At the front of a soft-serve freezing barrel of 96 mm bore, a part that turns with the stirrer at 140 rpm must sweep the frozen product towards a 14 mm outlet, centred 38 mm from the axis in the flat front wall, and carry the stirrer's front end on a fixed 16 mm steel rod on the axis. It fills the 12.5 mm between that wall and the stirrer's first ring, so that the wall keeps the stirrer pressed back on its rear seal; three 12 mm helical rods, 120° apart on a 72 mm circle with a lead of 528 mm, reach 9 mm into this space from the rear and drive it. It touches food, is taken out by hand for daily washing, and 200 are needed a year.

The pusher is a bearing, a spacer and a paddle in one, so it is made of acetal, which slides well on steel and is easy to wash.

A 16.2 mm bore runs on the rod over the full 12.5 mm of thickness. At 140 rpm the sliding speed is only π × 16 × 140/60 = 117 mm/s. The same thickness passes the front wall's push on to the stirrer.

Its outside is 94 mm, which leaves 1 mm to the barrel. Three slots, 19.5 mm wide and open to the outside, take the rods. Over 9 mm each rod shifts about 4 mm sideways, so a 12 mm slot would jam.

Three round scallops cut in to 22 mm from the axis. They carry product past the outlet, which lies 31 to 45 mm out, and the lobes between them push it along. The outline is milled from plate in two set-ups.

CAD program (OpenSCAD, mm):

```openscad
// End pusher. Drives the soft serve to the port, and is the beater's front bush.

$fn = 192;

BARREL_D = 102;
BARREL_WALL = 3;
BORE_R = BARREL_D / 2 - BARREL_WALL;
HEAD_SPIGOT = [2 * BORE_R - 0.15, 2.5];
SPIDER_FIRST = 15;
HELIX_R = 36;
HELIX_D = 12;
PUSHER_START = HEAD_SPIGOT[1];
IDLER_D = 16;

// Starts at x = 0, centred on y
module rounded_slot(length, width, r) {
    translate([r, r - width / 2])
        offset(r = r)
            square([length - 2 * r, width - 2 * r]);
}

module pusher() {
    linear_extrude(height = SPIDER_FIRST - PUSHER_START)
        difference() {
            circle(r = BORE_R - 1);
            for (i = [0:2]) {
                rotate(55 + i * 120)
                    translate([44, 0])
                        circle(r = 22);
                rotate(-6 + i * 120)
                    translate([HELIX_R - HELIX_D / 2 - 1, 0])
                        rounded_slot(28, 19.5, 3.5);
            }
            circle(r = IDLER_D / 2 + 0.1);
        }
}

pusher();
```
